This part gives four fingers their hold on a pair of kitchen shears. Datum: pivot axis at (0, 0), x to the tips, y up, mm, shut; the blades meet at z = 0.

- Fixed for life to a steel tang 2.8 thick, behind z = 0. The tang has a lobe down to (-39.5, -25) and a tail from x = -60 to -88 between y = -16 and -20.5. Its nut jaw, above y = -13 from x = -25 to -47, stays bare.
- Opening for the fingers: 70 x 20 or more.
- The fingers pull up with 150 N around x = -90, on a soft lining at least 1 thick.
- A post on the thumb side lands at (-110, -13.4) to end the stroke.
- Crushes garlic against teeth with tips at y = -10, from x = -99 to -73, without touching them.
- In front of z = 0, the other blade's heel sweeps out as far as 40 from (22, 7).
- Hot dishwasher water.
- 200,000 a year, from moulds without sliding cores.

A rigid, washable loop that cannot work loose is best moulded straight round the tang, in PP-GF30. The plastic shrinks onto the lobe, which locks it. The handle is 11 mm thick and centred on z = 0, so 5.5 mm of plastic lies in front of the tang and 2.7 mm behind.

The opening is 77 x 23 mm. Under the soft lining the hard loop continues as a bridge, about 1 mm or more below the surface. Thick places are cored from behind by 1.6 mm slots against sink marks.

The front of the nose is cut to a cone of 40.5 mm radius about (22, 7), which leaves the heel about 0.5 mm.

Eleven garlic teeth, 0.9 mm deep after rounding, stand on the upper bar. Their row slopes 1.5 degrees, so it is parallel to the other when the handles are 1.5 degrees open. Shut, the rounded tips are about 0.9 mm apart at the closest. Flat parting and drafted teeth let the mould open straight.

The part in FreeCAD (millimetres):

```python
"""Finger handle.

Outlines are drawn from the pivot axis; the finished solid is then moved, so that its origin is the point (-40, -22, 0) in the tang's lobe.
"""

import FreeCAD as App
import Part
from FreeCAD import Vector
import math

BLADE_T = 2.8  # ground from 3 mm strip
CORNER_R = 0.5
EDGE_STOCK = 0.3  # the blank stands this far beyond the ground edge
JAW_TEETH, JAW_DEPTH = 7, 0.7
REAR_EDGE = [(14, -1.8), (20, 0), (25.8, 3.2), (31, 7.7), (36, 12.5), (54, 27), (70, 44),
             (79, 55.3)]  # hollow opposite the bone notch
REAR_TIP = (77.5, 53.3)
REAR_SPINE = [(70, 51.2), (63, 49.2), (59.3, 47.7), (56, 45), (49.7, 38.8), (36.3, 28.8), (20, 20.9), (6, 16.5), (-3, 14.6), (-9, 11.5),
              (-13.5, 4), (-14.7, -3), (-14.5, -6.8)]
REAR_COLLAR = (-20, -7.8)
LOWER_JAW = [(-24.4, -9.5), (-35.5, -12.6), (-47.3, -12.6)]
REAR_TAB_FOOT = (-48, -12.1)
REAR_TAB = [[(-48, -8.3)], [(-50.7, -8.3)], [(-53.3, -10.1), (-55.9, -8.3)], [(-58.4, -8.3)],
            [(-58.5, -12.5), (-59, -14.5), (-59.8, -16.2)]]  # with a notch
REAR_TAIL = [[(-88, -15.6)], [(-88, -20.5)]]  # runs on under the fingers
REAR_TANG = [(-72, -20.7), (-58, -20.4), (-48, -20.5), (-42.5, -23), (-39.5, -25), (-36.5, -23), (-33, -20.6), (-27, -19.6), (-20, -18.9),
             (-12, -16.9), (-6, -14.4), (2, -11), (8, -6)]  # a lobe locks it in the handle
HANDLE_T, DRAFT = 11, 1
FINGER_LOCK = Vector(-40, -22, 0)
SKIN = 1  # the grip's least thickness
NOSE_R = 0.9
FINGER_FACET = (22, 7), 40.5, 0, 2.2
FINGER_RIM = [
    [(-18.5, -4.7, 1.6), (-24.1, -6.8, 1.5)],
    [(-25.3, -10.4, 1.5)],
    [(-30, -13.2, 1.6), (-35, -14.9, 1.7), (-41, -15.4, 1.9), (-50, -15, 2.1), (-63, -14.6, 2.3), (-85, -14, 2.6), (-102, -13.5, 2.8),
     (-110, -13.4, 2.9), (-118.7, -13.8, 3.1), (-126, -16.2, 3.7), (-131, -21.5, 4.1), (-133.1, -31, 4.3), (-132, -38.5, 4.1),
     (-128.5, -43.9, 3.6), (-122, -47.8, 2.9), (-113, -50.2, 2.7), (-100, -52, 2.7), (-85, -52.8, 2.7), (-63, -51.4, 2.7),
     (-47, -47, 2.7), (-39.3, -42.2, 3.2), (-35.9, -36.3, 3.8), (-34.3, -28.8, 4.1), (-30.3, -24.1, 3.8), (-22, -21.7, 3.2),
     (-14.7, -19.8, 2.5), (-7, -16.8, 1.8)],
    [(-10.6, -13.6, 2), (-13.4, -9.9, 2), (-15.8, -4.6, 1.7)]]
FINGER_LOOP = [[(-45.6, -33, 2.6), (-47.2, -38.9, 2), (-53, -42.6, 2.2), (-65, -45.6, 2.7), (-86, -46.7, 2.7), (-108, -44.9, 2.7),
                (-118.5, -41.7, 2.7), (-122.6, -36.7, 3.2), (-122.3, -29.8, 4.5), (-119, -24.5, 4.4), (-113, -22, 4.1), (-102, -22.3, 4.2),
                (-84, -23.4, 4.4), (-66, -23.3, 4.2), (-58, -23, 4), (-52, -23.2, 4.1), (-47.3, -26.6, 4.5)]]
FINGER_SOFT = [
    [(-136, -37)], [(-120, -35.3)], [(-49, -36.8)], [(-35, -42.4)], [(-20.3, -23.5)],
    [(-21.6, -18.3), (-26, -16.8), (-31, -18.4), (-35.1, -22.1), (-38, -26.3), (-39.5, -27.6), (-41, -26.2), (-43.5, -21.8), (-48, -18.6),
     (-55, -17.6), (-66, -17.5), (-85, -17.4), (-106, -17), (-118, -17.3), (-122.5, -18.7), (-127, -20.6), (-130, -20), (-134, -17)]]
FINGER_SLOTS = [(1.6, (-125.5, -23.5), (-127.4, -36.5), (-117, -45.8)), (1.6, (-39.8, -28), (-42.4, -40), (-51, -45.3)),
                (1.6, (-90.5, -18.5), (-101, -18.2), (-111, -18)), (1.6, (-113.2, -18.1), (-119.4, -19), (-124, -21.8))]
SLOT_FLOOR = -0.2
HORN_TIP = [(0, 0.3, 0.3), (0.4, 0.8, 0.8)]
FINGER_HORN = (-132.1, -48.5), 46, [*HORN_TIP, (1.8, 1.4, 1.4), (3.5, 2.1, 2), (5.2, 3.5, 2.9), (6.8, 5.3, 3.5), (8.4, 6.2, 3.6)]
LOWER_ROW = ((-99.5, -10.6), -1.5)
CRUSH_TEETH, CRUSH_PITCH, CRUSH_DEPTH, CRUSH_ROOT = 11, 2.62, 1.2, 4.5
CRUSH_W, PAD_W = 6, 4
REAR_RAMP = [(-7, CRUSH_ROOT), (-4, 2.5), (-2.1, 0.5), (-1.1, 1)]  # before the first tooth
FRONT_RAMP = [(1.2, 0.7), (2.6, 0.4), (7, CRUSH_ROOT)]  # past the last one
PAD_FROM, PAD_TO, PAD_DROP = 29, 36.3, 1.3
UP = Vector(0, 0, 1)


def spline(points, **options):
    curve = Part.BSplineCurve()
    curve.interpolate(points, **options)
    return curve


def heading(curve, u):
    """A curve's point and direction at parameter u."""
    point, way = curve.getD1(u)
    return point, way.normalize()


def running(steps):
    """The running totals of steps."""
    return [sum(steps[:k + 1]) for k in range(len(steps))]


def rounding(before, after):
    """The arc that rounds the corner of two curves, and the parameters where it starts and ends."""
    back = ahead = 0
    for _ in range(40):
        leave, join = before.parameterAtDistance(before.length() - back), after.parameterAtDistance(ahead)
        (p, a), (q, b) = heading(before, leave), heading(after, join)
        turn = a.cross(b).z
        inward = math.copysign(CORNER_R, turn)
        gap = q - p + UP.cross(b - a) * inward  # between the centres seen from either edge
        back -= gap.cross(b).z / turn
        ahead -= a.cross(gap).z / turn
    centre = p + UP.cross(a) * inward
    middle = centre + (p + q - centre * 2).normalize() * CORNER_R
    return leave, join, Part.Arc(p, middle, q).toShape()


def face_of(runs):
    """A blank's outline, with its corners rounded."""
    curves, outline = [], []
    for before, run in zip([runs[-1], *runs], runs):
        points = [Vector(*p) for p in (before[-1], *run)]
        curves.append(spline(points) if len(run) > 1 else Part.LineSegment(*points))
    corners = [rounding(curve, after) for curve, after in zip(curves, [*curves[1:], curves[0]])]
    for curve, (_, join, _), (leave, _, arc) in zip(curves, [corners[-1], *corners], corners):
        outline += [curve.toShape(join, leave), arc]
    return Part.Face(Part.Wire(outline))


def jaw(arc):
    """Wavy nutcracker teeth along an arc."""
    line, steps = Part.Arc(*(Vector(*p, 0) for p in arc)), 2 * JAW_TEETH
    first, last = line.FirstParameter, line.LastParameter
    points = []
    for k in range(steps + 1):
        p, way = heading(line, first + (last - first) * k / steps)
        points.append(p + UP.cross(way) * (JAW_DEPTH / 2 * (-1) ** k))
    return points


def rear_outline():
    edge = [(x + EDGE_STOCK / 2, y - EDGE_STOCK) for x, y in REAR_EDGE[:-1]]
    return face_of([REAR_SPINE, [REAR_COLLAR, *jaw(LOWER_JAW)[:-1], REAR_TAB_FOOT], *REAR_TAB, *REAR_TAIL, [*REAR_TANG, *edge, REAR_TIP]])


def rear_plate():
    return rear_outline().extrude(Vector(0, 0, -BLADE_T))


def section(runs, z, inset):
    """An outline at height z, each point drawn in by inset(its rounding)."""
    rows = sum(runs, [])
    rim, points = [Vector(*row[:2], z) for row in rows], []
    for before, p, after, row in zip([rim[-1], *rim], rim, [*rim[1:], rim[0]], rows):
        a, b = (p - before).normalize(), (after - p).normalize()
        points.append(p + UP.cross(a + b) * (inset(row[-1]) / (1 + a.dot(b))))
    chords = [(b - a).Length for a, b in zip([rim[-1], *rim], rim)]
    if len(runs) == 1:
        along = [0.0, *running([*chords[1:], chords[0]])]
        return Part.Wire([spline(points, PeriodicFlag=True, Parameters=along).toShape()])
    edges, ends = [], running([len(run) for run in runs])
    near = lambda corner, other: corner + (other - corner).normalize() * NOSE_R
    for i, j in zip([0, *ends], ends):
        run = [points[i - 1], *points[i:j]]
        corner, start, end = run[-1], near(run[0], run[1]), near(run[-1], run[-2])
        along = [NOSE_R, *running([*chords[i:j - 1], chords[j - 1] - NOSE_R])]
        edges.append(spline([start, *run[1:-1], end], Parameters=along).toShape())
        nose = Part.BezierCurve()
        nose.setPoles([end, corner, near(corner, points[j % len(points)])])
        edges.append(nose.toShape())
    return Part.Wire(edges)


def ring(rim, loop, skin=0):
    """A handle's loop and neck, with quarter-ellipse flanks and flat crowns; with skin, the bridge under the grip."""
    last = math.radians(88)

    def lofted(runs):
        levels = []
        for t in (last * k / 6 for k in range(-6, 7)):
            share = (1 - math.cos(t)) / (1 - math.cos(last))
            z = (HANDLE_T / 2 - skin) * math.sin(t) / math.sin(last)
            levels.append(section(runs, z, lambda r: share * r + (1 - share) * min(0.7 * r, skin)))
        return Part.makeLoft(levels, True, False, False, 8)

    return lofted(rim).cut(lofted(loop))


def soft_room(rim, loop, area):
    """The room that a grip may take: its area, with drafted steps, less the bridge."""
    lean = HANDLE_T * math.tan(math.radians(DRAFT))
    room = Part.makeLoft([section(area, k * HANDLE_T, lambda _: lean * (0.5 - abs(k))) for k in (-1, 0, 1)], True, True)
    return room.cut(ring(rim, loop, SKIN))


def slot_outline(arc, radius, z):
    """A round-ended outline along an arc, at height z."""
    path = Part.Arc(*(Vector(*p, z) for p in arc))
    first, last = path.FirstParameter, path.LastParameter
    spine = [heading(path, u) for u in (first, (first + last) / 2, last)]
    left = [p + UP.cross(way) * radius for p, way in spine]
    right = [p - UP.cross(way) * radius for p, way in spine]
    (start, start_way), _, (end, end_way) = spine
    arcs = [left, [left[-1], end + end_way * radius, right[-1]], right[::-1], [right[0], start - start_way * radius, left[0]]]
    return Part.Wire([Part.Arc(*points).toShape() for points in arcs])


def soft_slots(slots):
    """The drafted slots that the grip fills too, through the bridge."""
    slope = math.tan(math.radians(DRAFT))
    coring = []
    for width, *arc in slots:
        levels = [slot_outline(arc, width / 2 + depth * slope, SLOT_FLOOR - depth) for depth in (HANDLE_T / 2, 0)]
        coring.append(Part.makeLoft(levels, True, True))
    return coring


def facet(centre, radius, foot, width):
    return Part.makeCone(radius, radius + width, HANDLE_T / 2 + 0.2 - foot, Vector(*centre, foot))


def horn(tip, angle, rows):
    way = Vector(math.cos(math.radians(angle)), math.sin(math.radians(angle)), 0)
    levels = []
    for distance, half_w, half_t in rows:
        ellipse = Part.Ellipse(Vector(*tip, 0) + way * distance, max(half_w, half_t), min(half_w, half_t))
        ellipse.Axis = way
        ellipse.XAxis = way.cross(UP) if half_w > half_t else UP
        levels.append(Part.Wire([ellipse.toShape()]))
    return Part.makeLoft(levels, True, False, False, 8)


def crusher_profile(points, radius):
    """The face of a row of teeth, with all but its root corners rounded."""
    corners, edges = [], []
    for before, p, after in zip([points[-1], *points], points, [*points[1:], points[0]]):
        if abs(p.y) < 2:
            a, b = (before - p).normalize(), (after - p).normalize()
            half = a.getAngle(b) / 2
            reach = radius / math.tan(half)
            corners.append([p + a * reach, p + (a + b).normalize() * (radius / math.sin(half) - radius), p + b * reach])
        else:
            corners.append([p])
    for corner, after in zip(corners, [*corners[1:], corners[0]]):
        if len(corner) == 3:
            edges.append(Part.Arc(*corner).toShape())
        edges.append(Part.LineSegment(corner[-1], after[0]).toShape())
    return Part.Face(Part.Wire(edges))


def crusher(row, side):
    """A row of teeth with ramped ends, and the plain pad ahead of it; side is the way to its handle."""
    (at, slope), length = row, (CRUSH_TEETH - 1) * CRUSH_PITCH
    teeth = [(k * CRUSH_PITCH / 2, CRUSH_DEPTH * (k % 2)) for k in range(2 * CRUSH_TEETH - 1)]
    points = [*REAR_RAMP, *teeth, *((length + x, y) for x, y in FRONT_RAMP)]
    profile = crusher_profile([Vector(x, side * y, 0) for x, y in points], 0.4)
    strip = Part.makeBox(PAD_TO - PAD_FROM, CRUSH_ROOT - PAD_DROP, PAD_W,
                         Vector(PAD_FROM, min(side * PAD_DROP, side * CRUSH_ROOT), -PAD_W / 2))
    for way in (1, -1):
        lean = Vector(0, side * math.tan(math.radians(2 * DRAFT)), way).normalize()
        strip = strip.fuse(profile.extrude(lean * (CRUSH_W / 2)))
    return strip.rotated(Vector(0, 0, 0), UP, slope).translated(Vector(*at, 0))


def finger_form():
    form = ring(FINGER_RIM, FINGER_LOOP).fuse(horn(*FINGER_HORN)).fuse(crusher(LOWER_ROW, -1)).cut(facet(*FINGER_FACET))
    return form, soft_room(FINGER_RIM, FINGER_LOOP, FINGER_SOFT), soft_slots(FINGER_SLOTS)


def hard_part(form, room, slots, tang, origin):
    for tool in (room, *slots, tang):
        form = form.cut(tool)
    return form.translated(origin * -1)


result = hard_part(*finger_form(), rear_plate(), FINGER_LOCK)
Part.show(result)
```
